Inside a hydraulic knee, a steel rotor arm pushes oil round a chamber, but is much narrower. This piece widens it to full width.

Datum: the rotor's axis and the vane's centre line.

- Chamber: radius 24 mm, 22.4 mm wide, with a 7 mm corner radius at the end the loaded side approaches.
- Arm: 8 mm wide, reaching 23.92 mm radius, from 4 mm on the loaded side of the centre line to 7 mm on the other. Its root runs into a hub of 12.92 mm radius with 2.1 mm fillets.
- Round bosses of 12.96 mm radius fill the chamber's middle on both sides of the arm.
- Oil presses on the loaded side with up to 330 bar as the knee bends, and on the other with up to 30 bar as it straightens.
- A sealing strip 3 mm wide runs along both ends and the tip, its bed 3 mm below the chamber's walls. The arm is grooved already.
- A 3 mm pin crosses the arm 17.5 mm out and 4.2 mm from the centre line, away from the loaded side.
- 1,500 a year.

The shoe straddles the arm like a saddle. It is milled from phosphor bronze, which can touch the chamber's wall without tearing it. It stands 0.08 mm clear of the walls and leaves the sealing to the strip in its 3 mm groove.

An 8 mm slot fits over the arm, closed on the loaded side by a back 3 mm thick. As the knee bends, oil therefore presses the shoe onto the arm. As it straightens, the pin holds the shoe there against at most 3 MPa x 242 mm² = 0.7 kN, which is light for 3 mm in double shear. Each wing beyond the arm collects 33 MPa x 77 mm² = 2.5 kN. The back passes this on through about 25 mm², at some 100 MPa in shear. The force acts 3.6 mm beyond the arm, and its 9 N m would bend the back at some 700 MPa, too much for the bronze. The wing must therefore brace itself on the arm's flank, so the slot may have at most 0.05 mm of play.

With the back, the vane is 14 mm thick. Its inner face has a 13.05 mm radius and runs just clear of the bosses. The outer edge on the loaded side is rounded by 4 mm, so that it enters the chamber's corner when the knee is fully bent.

CAD program (build123d, mm):

```python
"""Vane shoe. It straddles the rotor's arm and widens it over the covers' bosses. The oil presses its back onto the arm as the knee bends; the pin holds it there as the knee straightens"""

from build123d import *

CHAMBER_R, HUB_R, WEB_HALF = 24, 13, 11.2  # 4.56 N m for each MPa
SHOE_CORNER = 4
VANE_T = 14
SHOE_BACK = 3
VANE_GLAND = 3
VANE_GROOVE_W = 3
VANE_PIN = (17.5, -4.2)
OIL_GAP = 0.05
VANE_GAP = 0.08
HUB_HALF = 4
CROSS_PIN_D = 3


def outline(points, plane=Plane.XZ):
    """A closed face. A third number is the radius of the arc that leads to its point, positive if it runs anticlockwise."""
    with BuildSketch(plane) as sketch:
        with BuildLine():
            for a, b in zip(points, points[1:] + points[:1]):
                if len(b) == 3:
                    RadiusArc(a[:2], b[:2], -b[2])
                else:
                    Line(a[:2], b)
        make_face()
    face = sketch.sketch.face()
    return face if face.normal_at().dot(plane.z_dir) > 0 else -face


VANE_END, SADDLE_START = WEB_HALF - VANE_GAP, HUB_R + 0.8


def vane_outline(stock=0, back=0):
    """back is taken off the side that the flexion pressure meets."""
    with BuildSketch() as vane:
        with Locations((0, -back / 2)):
            Rectangle(2 * CHAMBER_R, VANE_T - back, align=(Align.MIN, Align.CENTER))
        Circle(CHAMBER_R - VANE_GAP + stock, mode=Mode.INTERSECT)
    return vane.sketch


def shoe_outline():
    with BuildSketch() as shoe:
        add(vane_outline())
        Circle(HUB_R + OIL_GAP, mode=Mode.SUBTRACT)
        fillet(shoe.vertices().sort_by_distance((CHAMBER_R, VANE_T / 2))[0], SHOE_CORNER)
    return shoe.sketch


def saddle():
    """The shoe's slot for the rotor's arm, eased over the arm's root."""
    floor = VANE_T / 2 - SHOE_BACK
    return outline([(HUB_R - 4, -VANE_T), (CHAMBER_R, -VANE_T), (CHAMBER_R, floor), (SADDLE_START, floor), (SADDLE_START, VANE_T), (HUB_R - 4, VANE_T)], Plane.XY)


def vane_rim(start, plane, depth=VANE_GLAND, width=VANE_GLAND):
    """A strip along both ends of the vane and across its tip; its root lies so deep under the chamber's walls."""
    root, half = CHAMBER_R - depth, WEB_HALF - depth
    upper = [(root + width, half + width), (start, half + width), (start, half), (root, half)]
    return outline(upper + [(r, -z) for r, z in upper[::-1]], plane)


with BuildPart() as shoe:
    extrude(shoe_outline(), VANE_END, both=True)
    extrude(saddle(), HUB_HALF, both=True, mode=Mode.SUBTRACT)
    extrude(vane_rim(HUB_R - 1, Plane.XZ), VANE_GROOVE_W / 2, both=True, mode=Mode.SUBTRACT)
    with Locations(VANE_PIN):
        Hole(CROSS_PIN_D / 2)

result = shoe.part
```
